- A raised panel that gives a simulator's leg an armoured look.
- It sits on a flat face of the leg's upper cover: 1.2 mm 5052 sheet, face 85.4 mm wide from corner to corner, of which 82.7 mm is flat between the cover's bends.
- Datum: the cover's lower edge, measured up the leg.
- Below that edge the next cover lies 12 mm deeper. The panel should screen this step from view.
- An 80 x 18 mm light lens starts at 159 mm and must stay uncovered.
- Knocks from hands and cleaning only; the leg swings and shakes in use.
- It is joined to the cover before painting, and both are painted together.
- 1,800 a year.

Matching the cover's 1.2 mm 5052 lets the panel be tacked on by TIG welding, with no screw heads on show. It is laser-cut and takes two bends.

The face stands 8 mm off the cover on its two bent sides. At 82 mm wide it stands on the flat with 0.3 mm to spare at each side. The tacks run out over the start of the cover's bends, which drop only 0.3 mm within 1.5 mm of the panel's side. The sides start 1.5 mm above the cover's lower edge and run to 158 mm, 1 mm short of the lens.

The face alone carries on 28 mm past the lower edge and hangs over the step to the deeper cover. Between the bends the face is only 77.2 mm wide, and at that width 4 mm of the step would stay in view at each side. So from the cover's lower edge down to the corner cuts it is 85.4 mm wide, like the cover's, and screens the whole width of the step. Its two lower corners are cut back by 17.7 mm over a length of 20. The blank has room for this, as it is about 93 mm wide where the sides unfold. A notch 1.5 mm wide, cut from the lower end of each side and its bend, parts them from the wider face. It runs 0.6 mm past the start of the bend, and the bending tools must end in it, so that the wider face stays flat. Both ends are left open: end flanges would add bends and corner joints to 1,800 pieces a year and carry no load. The laser leaves the cut edges there and on the overhang sharp, and hands meet them in cleaning: they are ground 0.3 mm at 45 degrees before the panel is tacked on. The program notes this and draws them square, as the blank is cut to its outline.

CAD program (CadQuery, mm):

```python
"""Armour. x across the face, y up the leg with the cover's lower edge at y = 680, z outward from the cover's face."""

import cadquery as cq

SKIN = 1.2
UPPER_FROM = 680
ARMOUR_FROM, ARMOUR_TO, ARMOUR_W, ARMOUR_H = 652, 838, 82, 8
OVERHANG_W, NOTCH_W = 85.4, 1.5  # the overhang is as wide as the cover's face; a notch parts it from each side
# Edge break: 0.3 x 45 degrees, ground on the cut edges that a hand meets; not drawn


def both(half):
    """A symmetric outline from its right half."""
    return [*half, *[(-x, y) for x, y in half[::-1] if x]]


x, wide, side_from = ARMOUR_W / 2, OVERHANG_W / 2, UPPER_FROM + NOTCH_W
root = x - 2.5 * SKIN  # the notch's end, just past the bend
r = SKIN  # inside radius of the bends
length = ARMOUR_TO - side_from

# The face and its two sides, a channel bent from sheet
inside = (
    cq.Workplane("XY", origin=(0, side_from, 0))
    .box(ARMOUR_W - 2 * SKIN, length, ARMOUR_H - SKIN, centered=(True, False, False))
    .edges("|Y and >Z")
    .fillet(r)
)
armour = (
    cq.Workplane("XY", origin=(0, side_from, 0))
    .box(ARMOUR_W, length, ARMOUR_H, centered=(True, False, False))
    .edges("|Y and >Z")
    .fillet(r + SKIN)
    .cut(inside)
)

# The flat overhang, joined to the face between the notches
overhang = [(x - 16, ARMOUR_FROM), (wide, ARMOUR_FROM + 20), (wide, UPPER_FROM), (root, UPPER_FROM), (root, side_from)]
armour = armour.union(
    cq.Workplane("XY", origin=(0, 0, ARMOUR_H - SKIN)).polyline(both(overhang)).close().extrude(SKIN)
)

result = armour
```
